This top half closes a mower's tub against splashes and carries its controls; 20,000 a year, outdoors. Datum: ground under the rear axle, x forward, y left, z up. The tub's rim lies at z 137, with a sponge cord 0.9 mm proud and 4.2 mm tapping screws from below at x/±y 432/66, 408/88, 270/123, 129/149, 44/128, −48/120, −139/62. Two 8 mm rails end at (226, ±47, 239). Between them a turning 12 mm neck passes out, sealed, and hangs up to 14 N on the deck; a 6 mm detent sits at (250, 0). On top come a console (foot z 241.5; screws 48/57, 136/59), a nose trim (screws 350/24, 388/24), lids hinged at x/z 366/213 and 27/268, a 12 mm button at (92, 0, 252), a 19 mm switch at (300, 0, 223), rain contacts at (70, 95) and (81, 97), a 24 by 71 display at (−17, 0), and 10 mm keys at x −55 and −77, y 0 and ±26. The display's board hangs inside, its underside at z 230.4, on 2.9 mm tapping screws at x/±y −12/44.5, −46/42, −80/42. A 14 mm vent membrane covers a hole at (92, −60). Magnets in the lids are drawn to the heads of 3.5 mm steel screws, seated at (172, 0, 250) and (−98, 0, 246). The rear lid opens by 105°, until two lugs at y ±39, which reach 10.5 mm from its axis, meet this part.

The long rim has to stay flat on a soft cord, and the deck holds many fittings in place. Injection-moulded PC-ABS suits both: it warps little, is tough and takes colour. The deck's shoulders lie open to the sun, which fades plain PC-ABS and makes it brittle, so the part is moulded in a UV-stabilised grade sold for outdoor use. That costs a little more per kilo, but shrinks like the plain one, so the mould is the same. Walls are 3.5 mm, with rounded inside corners.

The flange widens to a 17 mm ear at each of the fourteen screws, which cut into 3.5 mm pilot holes. The deck is crowned so that water runs off. A raised pad round the neck carries a collar 3.5 mm higher still, with a gland for a 12 × 2 O-ring; its 1.6 mm depth squeezes the ring by a fifth.

Turrets take the rail ends in 8.1 mm sockets. Funnels below them and below the neck's bore guide the top as it is lowered blind. Small posts close the lids' hinge slots from below, and bosses under the deck thicken it at the detent and the trim's screws. The mould parts under the flange. The sprue stands in the button's hole, which is drilled afterwards, so no gate mark shows.

The part in build123d (millimetres):

```python
"""Upper chassis, in UV-stabilised PC-ABS."""

import math
from functools import cache
from build123d import *

CUTTER_X = 226
WALL = 3.5
THIN = 2.5
DRAFT = math.tan(math.radians(1))
ROOF, CROWN_R = [(-140, 254), (-100, 262), (-50, 269.5), (15, 273.5), (80, 273), (151, 267.5), (224, 256.5), (298, 240.5), (375, 220), (430, 203)], 600
PLINTH_Z = 241.5
REAR_RIM = [(60, PLINTH_Z), (18, PLINTH_Z), (-160, 225)]
BADGE_Y = 43.5
NOTCH_Y = (44, 49)
FRONT_HINGE, REAR_HINGE = (366, 213, 6.5), (27, 268, 5)  # x and z of the lids' axes, and their trunnions' diameter
CATCHES = {"front": (172, 234, 250), "rear": (-98, 231, 246)}
REAR_OPEN, LID_LUG, LID_STOP_Y, LID_STOP_Z = 105, 10.5, 39, 260.5  # the rear lid's opening angle; the reach of its lugs; y and top of the two ribs that stop them
STOP_X = 92
CONSOLE_SCREWS = [(48, 57), (136, 59)]
TRIM_SCREWS, TRIM_GRIP = [(350, 24, 210), (388, 24, 201)], 8.6  # x, y and seat; height of their bosses in the deck
SEAM_Z = 137
OUTLINE = [(None, 438, 0), (8, 432, 66), (8, 408, 88), (30, 270, 123), (15, 130, 150), (15, 84, 152), (12, 45, 127), (20, -55, 119), (15, -112, 103), (15, -140, 62),
           (None, -146, 0)]
SHOULDER = [(421, 0, 188), (417, 56, 188), (392, 73, 195), (262, 106, 222), (135, 127, 231), (98, 128, 231), (50, 100, 233), (-50, 92, 228), (-103, 85, 221),
            (-120, 60, 221), (-124, 0, 221)]
DECK, DECK_R = [(-150, 218), (-50, 231), (20, 235), (112, 236), (187, 233), (246, 227), (305, 216), (364, 203), (405, 193), (450, 182)], 1500
PLINTH = [(None, (164, 0), (151, 0)), (3, (164, 78), (151, 75)), (3, (148, 112), (138, 76)), (3, (112, 122), (98, 86)), (3, (92, 84), (90, 77)), (None, (18, 80), (18, 78)),
          (None, (-50, 79), (-50, 77)), (5, (-103, 74), (-102, 72)), (6, (-118, 54), (-117, 53)), (None, (-121, 0), (-120, 0))]  # corner, foot, top
PANELS = [[(182, 84), (240, 84), (240, 103), (182, 111)], [(249, 84), (304, 82), (304, 90), (249, 101)], [(313, 80), (345, 77), (345, 80), (313, 88)]]
FLANGE_SCREWS = [(432, 66), (408, 88), (270, 123), (129, 149), (44, 128), (-48, 120), (-139, 62)]
KEYPAD_X = -43
KEYPAD_L = 100
KEYPAD_W = 104
KEYPAD_Z = 245
KEY_D = 10
LCD_X = -17
KEYS = [(x, y) for x in (-55, -77) for y in (-26, 0, 26)]
BUTTON_Z = 252
BUTTON_HOLE = 12.2
BREATHER_AT = (92, -60)
SWITCH_X, SWITCH_Z, SWITCH_D = 300, 223, 19  # the main switch, under the front lid
RAIN, RAIN_Z = [(70, 95), (81, 97)], 234.5
PAD_Z = 233.5
PAD_X = 32
PAD_Y = 60
COLLAR_Z = 237
NECK_D = 12
DETENT_R = 24
DETENT_D = 6
RAIL_Y = 47
RAIL_Z = 131
RAIL_D = 8
RAIL_L = 108
BOARD_T = 1.6
DISPLAY_Z = 230.4
DISPLAY_SCREWS = [(-12, 44.5), (-46, 42), (-80, 42)]


def hermite(p, s, q, t, h, u):
    """Point and slope at u of the cubic from p (slope s) to q (slope t), h long."""
    k, c = u / h, (q - p) / h
    a, b = c * 3 - s * 2 - t, s + t - c * 2
    return p + (s + a * k + b * k * k) * u, s + a * (2 * k) + b * (3 * k * k)


def loop_spans(points, corners, steps):
    """A closed line through points, as Bezier spans: curves that don't overshoot from corner to corner, and a blend at each rounded corner."""
    n, runs, spans = len(points), [], []
    marks = [k for k in range(n) if corners[k] is not None]
    for first, last in zip(marks, marks[1:] + [marks[0] + n]):
        p, h = [points[k % n] for k in range(first, last + 1)], [steps[k % n] for k in range(first, last)]
        chords = [(b - a) / d for a, b, d in zip(p, p[1:], h)]
        s = [Vector(*(math.copysign(min(abs(u * e + v * d) / (d + e), 3 * abs(u), 3 * abs(v)), u) if u * v > 0 else 0 for u, v in zip(a, b)))
             for a, b, d, e in zip(chords, chords[1:], h, h[1:])]
        s = [chords[0] * 2 - s[0], *s, chords[-1] * 2 - s[-1]] if s else chords * 2
        r0, r1 = min(corners[first], 0.45 * h[0]), min(corners[last % n], 0.45 * h[-1])
        (p[0], s[0]), (p[-1], s[-1]) = hermite(p[0], s[0], p[1], s[1], h[0], r0), hermite(p[-2], s[-2], p[-1], s[-1], h[-1], h[-1] - r1)
        h[0] -= r0
        h[-1] -= r1
        runs.append((p, s, h, r0, r1))
    for (p, s, h, _, r1), (q, t, _, r0, _) in zip(runs, runs[1:] + runs[:1]):
        spans += [[p[k], p[k] + s[k] * (d / 3), p[k + 1] - s[k + 1] * (d / 3), p[k + 1]] for k, d in enumerate(h)] if len(p) > 2 else [p]
        if r0:
            spans.append([p[-1], p[-1] + s[-1] * (r1 * 2 / 3), q[0] - t[0] * (r0 * 2 / 3), q[0]])
    return spans


def loop_face(spans):
    return Face(Wire([Edge.make_bezier(*span) if len(span) > 2 else Edge.make_line(*span) for span in spans]))


def shrunk(rings, wall, ends):
    """The rings of the room inside a wall; the flat first and last ring move in by ends."""
    n, turn = len(rings[0]), sum((a.cross(b) for a, b in zip(rings[0], rings[0][1:] + rings[0][:1])), Vector()).normalized()
    way = math.copysign(1, turn.dot(rings[-1][0] - rings[0][0]))
    axis = turn * way
    inward = [[((b[(k + 1) % n] - a[k]).cross(a[(k + 1) % n] - b[k]) * way).normalized() for k in range(n)] for a, b in zip(rings, rings[1:])]
    out = []
    for i, ring in enumerate(rings):
        out.append([])
        for k, p in enumerate(ring):
            normals = [row[j] for row in inward[max(i - 1, 0):i + 1] for j in (k - 1, k)]
            flat = {0: ends[0], len(rings) - 1: -ends[1]}.get(i)
            move = axis * (flat or 0)
            for _ in range(12):
                step = sum((v * (wall - v.dot(move)) for v in normals), Vector()) / len(normals)
                move += step if flat is None else step - axis * step.dot(axis)
            out[-1].append(p + move)
    return out


def skin(rings, corners, edges, wall=0.0, ends=(0, 0)):
    """A solid through closed rings, the first and last flat: ruled between the rings, and blended along those that have an edge radius."""
    radii = [[p[3] if len(p) > 3 else r for p in ring] for ring, r in zip(rings, (0, *edges, 0))]
    rings = [[Vector(*p[:3]) for p in ring] for ring in rings]
    n = len(rings[0])
    steps = [sum((ring[(k + 1) % n] - ring[k]).length for ring in rings) / len(rings) for k in range(n)]
    rings = shrunk(rings, wall, ends) if wall else rings
    bands = []
    for i, ring in enumerate(rings):
        if any(radii[i]):
            a, b = ([p + (q - p) * min(r / (q - p).length, 0.45) for p, q, r in zip(ring, rings[j], radii[i])] for j in (i - 1, i + 1))
            bands.append([a, ring, b])
        else:
            bands.append([ring])
    lines = [[loop_spans(ring, corners, steps) for ring in band] for band in bands]
    strips = [[below[-1], above[0]] for below, above in zip(lines, lines[1:])] + [band for band in lines if len(band) > 1]
    patches = [Face.make_bezier_surface(list(net)) for strip in strips for net in zip(*strip)]
    return Solid(Shell([loop_face(lines[0][0]), *patches, loop_face(lines[-1][0])]))


def filled(rib):
    """A rib's points, with those that are given by their height alone."""
    out = []
    for k, p in enumerate(rib):
        if not isinstance(p, tuple):
            a, b = (next(q for q in side if isinstance(q, tuple)) for side in (rib[k::-1], rib[k:]))
            p = tuple(u + (v - u) * (p - a[2]) / (b[2] - a[2]) for u, v in zip(a[:3], b[:3]))
        out.append(p)
    return out


def hull(ribs, edges=None, wall=0.0, ends=(0, 0)):
    """A body that is the same left and right, from its left ribs, nose to tail."""
    ribs = [(r[0], filled(r[1:])) for r in ribs]
    ribs += [(c, [(p[0], -p[1], *p[2:]) for p in rib]) for c, rib in ribs[::-1] if rib[0][1]]
    rings = list(zip(*(rib for _, rib in ribs)))
    return skin(rings, [c for c, _ in ribs], edges or [0] * (len(rings) - 2), wall, ends)


def inset(half, k, by):
    """Point k of a left half outline of (corner, x, y, ...), moved inward."""
    p = Vector(*half[k][1:3])
    a = Vector(*half[k - 1][1:3]) if k else Vector(half[1][1], -half[1][2]) if not p.Y else Vector(p.X, -p.Y)
    b = Vector(*half[k + 1][1:3]) if k + 1 < len(half) else Vector(half[-2][1], -half[-2][2]) if not p.Y else Vector(p.X, -p.Y)
    u, v = (Vector(-d.Y, d.X).normalized() for d in (p - a, b - p))
    q = p + (u + v) * (by / (1 + u.dot(v)))
    return q.X, q.Y if p.Y else 0


def tub(half, *levels, edges=None):
    """A body over a left half outline, through levels of (z, inset)."""
    return hull([(half[k][0], *((*inset(half, k, by), z) for z, by in levels)) for k in range(len(half))], edges)


def roof(line=ROOF, down=0.0, radius=CROWN_R, half=170):
    """All that lies below a crowned roof whose ridge is a line of (x, z)."""
    sag, sections = radius - math.sqrt(radius**2 - half**2), []
    for x, z in line:
        p = [Vector(x, y, h) for y, h in ((half, z - down - sag), (half, 0), (-half, 0), (-half, z - down - sag))]
        sections.append(Wire([Edge.make_three_point_arc(p[3], (x, 0, z - down), p[0]), *(Edge.make_line(a, b) for a, b in zip(p, p[1:]))]))
    return Solid.make_loft(sections)


def block(x0, x1, y0, y1, z0, z1):
    return Solid.make_box(x1 - x0, y1 - y0, z1 - z0, Plane((x0, y0, z0)))


def rod(p, q, d, d_end=None):
    """A cylinder or cone from p to q."""
    p, q = Vector(p), Vector(q)
    plane = Plane(p, z_dir=q - p)
    return Solid.make_cone(d / 2, d_end / 2, (q - p).length, plane) if d_end not in (None, d) else Solid.make_cylinder(d / 2, (q - p).length, plane)


def boss(x, y, root, tip, d, draft=DRAFT):
    """An upright boss or core pin, d across at its tip."""
    return rod((x, y, root), (x, y, tip), d + 2 * draft * abs(tip - root), d)


def pilot(x, y, mouth, end, d):
    """An upright cored hole, d across at its mouth."""
    return rod((x, y, mouth), (x, y, end), d, d - 1.1 * DRAFT * abs(end - mouth))


def bore(x, y, z0, z1, d):
    return rod((x, y, z0), (x, y, z1), d)


def grown(points, by):
    """A polygon with all its sides moved outward."""
    p = [Vector(*q) for q in points]
    way = math.copysign(1, sum(a.cross(b).Z for a, b in zip(p, p[1:] + p[:1])))
    n = [Vector((b - a).Y, -(b - a).X).normalized() * way for a, b in zip(p, p[1:] + p[:1])]
    return [tuple(q + (u + v) * (by / (1 + u.dot(v))))[:2] for q, u, v in zip(p, n[-1:] + n, n)]


def contour(points, z=0.0, radius=0.0):
    wire = Wire.make_polygon([(x, y, z) for x, y in points])
    return Face(wire).fillet_2d(radius, wire.vertices()).outer_wire() if radius else wire


def prism(points, root, tip, by=0.0, radius=0.0, draft=DRAFT):
    """A polygon, grown by so much at its tip, with draft toward its root."""
    more = draft * abs(tip - root)
    return Solid.make_loft([contour(grown(points, by + more), root, radius and radius + more), contour(grown(points, by), tip, radius)], True)


def rectangle(x0, x1, half):
    return [(x0, -half), (x1, -half), (x1, half), (x0, half)]


def rib(p, q, root, tip, t=1.6):
    a, b = Vector(*p[:2]), Vector(*q[:2])
    n = Vector(-(b - a).Y, (b - a).X).normalized() * (t / 2)
    return prism([tuple(v)[:2] for v in (a + n, b + n, b - n, a - n)], root, tip, draft=0.6 * DRAFT)


def funnel(x, y, mouth, end, d):
    """The lead-in of an upright hole that is d across."""
    way = math.copysign(0.5, end - mouth)
    return rod((x, y, mouth - way), (x, y, end + way), d + 1.2 * (abs(end - mouth) + 0.5), d - 0.6)


def across(points, y0, y1):
    """A polygon of (x, z), from y0 to y1."""
    return Solid.extrude(Face(Wire.make_polygon([(x, y0, z) for x, z in points])), (0, y1 - y0, 0))


def both(points):
    """Each point on the left and on the right."""
    return [(p[0], side * p[1], *p[2:]) for p in points for side in (1, -1)]


def join(*shapes):
    """Adds features to the part that is being built."""
    add(list(shapes), clean=False)


def cut(*shapes):
    """Takes features out of the part that is being built."""
    add(list(shapes), mode=Mode.SUBTRACT, clean=False)


def common(a, *others):
    for b in others:
        a = Compound(a.intersect(b).solids())
    return a


def creases(shape, way, least):
    """The edges at which a shape's skin turns by more than least degrees, outward (way 1) or inward (way -1), each with its two faces."""
    sides = {}
    for face in shape.faces():
        for edge in face.edges():
            sides.setdefault(edge, []).append(face)
    pairs = [(edge, *faces) for edge, faces in sides.items() if len(faces) == 2]
    return [(edge, a, b) for edge, a, b in pairs for u, v in [(a.normal_at(edge @ 0.5), b.normal_at(edge @ 0.5))]
            if u.get_angle(v) > least and way * u.cross(v).dot(edge % 0.5) > 0]


def rounded(shape, radius, way=1, low=-math.inf, high=math.inf, least=35, which=all):
    """A shape with a radius on its edges (way 1) or in its inside corners (way -1): those of which all, or any part, lies between two heights."""
    solid = shape.solid()
    return solid.fillet(radius, [edge for edge, *_ in creases(solid, way, least) if which(low <= (edge @ t).Z <= high for t in (0, 0.5, 1))])


def cove(shape, way, where, along, size):
    """A hollow bead, size wide on either wall, for a crease that runs on over other creases; where picks its points, and it runs roughly along a direction."""
    sections = []
    for edge, a, b in creases(shape, way, 30):
        count = math.ceil(edge.length / 10) if edge.length > size else 0
        for p, d in ((edge @ t, edge % t) for k in range(count) for t in [(k + 0.5) / count]):
            if where(p):
                u, v = (a.normal_at(p).cross(d), d.cross(b.normal_at(p)))[::1 if d.dot(Vector(along)) > 0 else -1]
                first, last = (p + e * size - (f - e * e.dot(f)).normalized() * (size / 10) for e, f in ((u, v), (v, u)))
                back = p - (u + v).normalized() * (size / 2)
                bead = Wire([Edge.make_bezier(first, p + (u + v) * (size / 8), last), Edge.make_line(last, back), Edge.make_line(back, first)])
                sections.append((p.dot(Vector(along)), bead))
    return Solid.make_loft([bead for _, bead in sorted(sections, key=lambda s: s[0])], True)


def keypad_deck(wall=0.0):
    return prism(rectangle(KEYPAD_X - KEYPAD_L / 2, KEYPAD_X + KEYPAD_L / 2, KEYPAD_W / 2), 210 - wall, KEYPAD_Z - wall, 1.5 - wall, 6 - wall, 2 * DRAFT)


@cache
def upper_blocks(wall=0.0):
    ribs = []
    for k, (x, y, z) in enumerate(SHOULDER):
        a = Vector(*inset(OUTLINE, k, 7), SEAM_Z + 3)
        slope = (Vector(x, y, z) - a) / (z - a.Z)
        ribs.append((OUTLINE[k][0], tuple(a - slope * 6), tuple(a + slope * (250 - a.Z))))
    body = common(hull(ribs, None, wall, (-wall, wall)), roof(DECK, wall, DECK_R))
    plinth = hull([(c, (*foot, 205), (*foot, 229), (*top, PLINTH_Z)) for c, foot, top in PLINTH], None, wall, (-wall, wall))
    if wall:
        plinth = plinth.cut(block(-200, 200, -150, 150, 150, 212))
    plinth = plinth.cut(across([(18, PLINTH_Z - wall), (REAR_RIM[2][0], REAR_RIM[2][1] - wall), (-160, 260), (18, 260)], -120, 120))
    towers = [boss(x, 0, z - 22, z - wall, 34 - 2 * wall, 0.1) for x, z in ((STOP_X, BUTTON_Z), (SWITCH_X, SWITCH_Z))]
    pad = prism(rectangle(CUTTER_X - PAD_X, CUTTER_X + PAD_X, PAD_Y), 215, PAD_Z - wall, -wall, PAD_X - 6 - wall, 0.1)
    return body, plinth, keypad_deck(wall), pad, *towers


def upper_outside():
    """With its flange, and a radius at the root of each wall."""
    body, plinth, keypad, pad, stop_tower, switch_tower = upper_blocks()
    body = rounded(body.fuse(plinth), 1.5, -1, least=5).cut(block(-200, 500, -200, 200, 100, SEAM_Z + 1))
    return rounded(body.fuse(flange(SEAM_Z - 3, SEAM_Z + 3, 0, 0.2, 17), keypad, pad, stop_tower, switch_tower), WALL / 2, -1, SEAM_Z + 2, least=60)


def upper_room():
    body, plinth, *raised = upper_blocks(WALL)
    coves = [cove(plinth, 1, lambda p: side * p.Y > 60 and p.X < 90 and p.Z > 220, (1, 0, 0), 2.5) for side in (1, -1)]
    return rounded(body, WALL / 2, low=170).fuse(plinth.cut(*coves), *(rounded(s, WALL / 2, low=216) for s in raised))


def flange(low, high, inset_low, inset_high, ear):
    """The chassis outline with an ear at each screw; ear is the diameter that belongs to no inset."""
    return tub(OUTLINE, (low, inset_low), (high, inset_high)).fuse(*(rod((x, y, low), (x, y, high), ear - 2 * inset_low, ear - 2 * inset_high)
                                                                     for x, y in both(FLANGE_SCREWS)))


def cradle(hinge, y, root):
    """A post that closes a trunnion's slot from below."""
    x, z, d = hinge
    return prism([(x - 2.2, y - 1.5), (x + 2.2, y - 1.5), (x + 2.2, y + 1.5), (x - 2.2, y + 1.5)], root, z - d / 2 - 0.1, draft=0.6 * DRAFT)


roof_z, rail_top, detent = PAD_Z - WALL, RAIL_Z + RAIL_L + 0.3, CUTTER_X + DETENT_R
lid_stop = REAR_HINGE[0] - LID_LUG * math.sin(math.radians(REAR_OPEN - 90))
# Bosses under the deck for the detent, the display board, the trim and the rain contacts
inside = [boss(detent, 0, PAD_Z, PAD_Z - 7.8, 10)]
inside += [boss(x, y, 250, DISPLAY_Z + BOARD_T, 6).cut(pilot(x, y, DISPLAY_Z, 251, 2.4)) for x, y in both(DISPLAY_SCREWS)]
inside += [boss(x, y, 240, z - TRIM_GRIP, 9) for x, y, z in both(TRIM_SCREWS)] + [boss(x, y, 240, RAIN_Z - 5, 8) for x, y in RAIN]
with BuildPart() as upper:
    join(upper_outside())
    join(*(boss(x, y, SEAM_Z + 1, SEAM_Z + 16, 8.6) for x, y in both(FLANGE_SCREWS)))
    join(*(boss(x, y, z - 6, z, 9) for x, y, z in both(TRIM_SCREWS)), *(boss(x, y, RAIN_Z - 4, RAIN_Z, 8) for x, y in RAIN))
    join(*(cradle(REAR_HINGE, side * (NOTCH_Y[0] + 2), PLINTH_Z - 1) for side in (1, -1)), *(cradle(FRONT_HINGE, side * (BADGE_Y - 2), 200) for side in (1, -1)))
    join(*(boss(x, 0, foot - 2, top, 7.4).cut(pilot(x, 0, top + 1, foot + 0.5, 2.9)) for x, foot, top in CATCHES.values()))
    # The collar round the height screw's neck, a turret for each rail's end, and the rear lid's stops
    join(boss(CUTTER_X, 0, PAD_Z - 1, COLLAR_Z, NECK_D + 8), *(boss(CUTTER_X, y, PAD_Z - 1, rail_top + THIN, 13) for y in (RAIL_Y, -RAIL_Y)))
    join(*(rib((11, y), (lid_stop, y), PLINTH_Z - 2, LID_STOP_Z, 2.6) for y in (LID_STOP_Y, -LID_STOP_Y)))
    cut(upper_room().cut(*inside), flange(SEAM_Z - 4, SEAM_Z, 1.9, 2.1, 17))
    skim = roof(DECK, 0.8, DECK_R)  # shallow panels in the shoulders
    cut(*(prism([(x, side * y) for x, y in panel], 240, 200, radius=1).cut(skim) for panel in PANELS for side in (1, -1)))
    cut(prism(rectangle(CUTTER_X - PAD_X - 10, CUTTER_X - PAD_X - 2, 0.6), 240, 200).cut(skim))  # the mark that the knob's ticks are read at
    cut(*(pilot(x, y, SEAM_Z - 1, SEAM_Z + 13.5, 3.5) for x, y in both(FLANGE_SCREWS)))
    cut(*(bore(x, y, 190, 246, 3.9) for x, y, *_ in both(CONSOLE_SCREWS + TRIM_SCREWS)), *(bore(x, y, 220, 240, 3.2) for x, y in RAIN))
    # The rails' sockets and the neck's bore, with funnels that find them as the top comes down; the gland of an O-ring 12 x 2; the detent's seat
    cut(*(hole for y in (RAIL_Y, -RAIL_Y) for hole in (boss(CUTTER_X, y, roof_z - 1, rail_top, RAIL_D + 0.1, 0.55 * DRAFT), funnel(CUTTER_X, y, roof_z, roof_z + 2.5, RAIL_D + 0.2))))
    cut(bore(CUTTER_X, 0, roof_z - 1, COLLAR_Z, NECK_D + 0.3), funnel(CUTTER_X, 0, roof_z, roof_z + 1.5, NECK_D + 0.3))
    cut(bore(CUTTER_X, 0, COLLAR_Z - 2.7, COLLAR_Z + 1, NECK_D + 3.2), funnel(CUTTER_X, 0, COLLAR_Z, COLLAR_Z - 0.6, NECK_D + 3.2))
    cut(bore(detent, 0, PAD_Z - 6.3, PAD_Z + 1, DETENT_D - 0.08))
    # Holes for the M19 main switch, the M12 push button, the breather, the 1602 LCD and the keys
    cut(boss(SWITCH_X, 0, SWITCH_Z + 1, SWITCH_Z - WALL - 1, SWITCH_D + 0.2), bore(STOP_X, 0, 240, 260, BUTTON_HOLE), bore(*BREATHER_AT, 230, 245, 5))
    cut(block(LCD_X - 12.5, LCD_X + 12.5, -36, 36, 238, 250), *(boss(x, y, 238, 250, KEY_D + 0.6, 0.55 * DRAFT) for x, y in KEYS))

result = upper.part
```
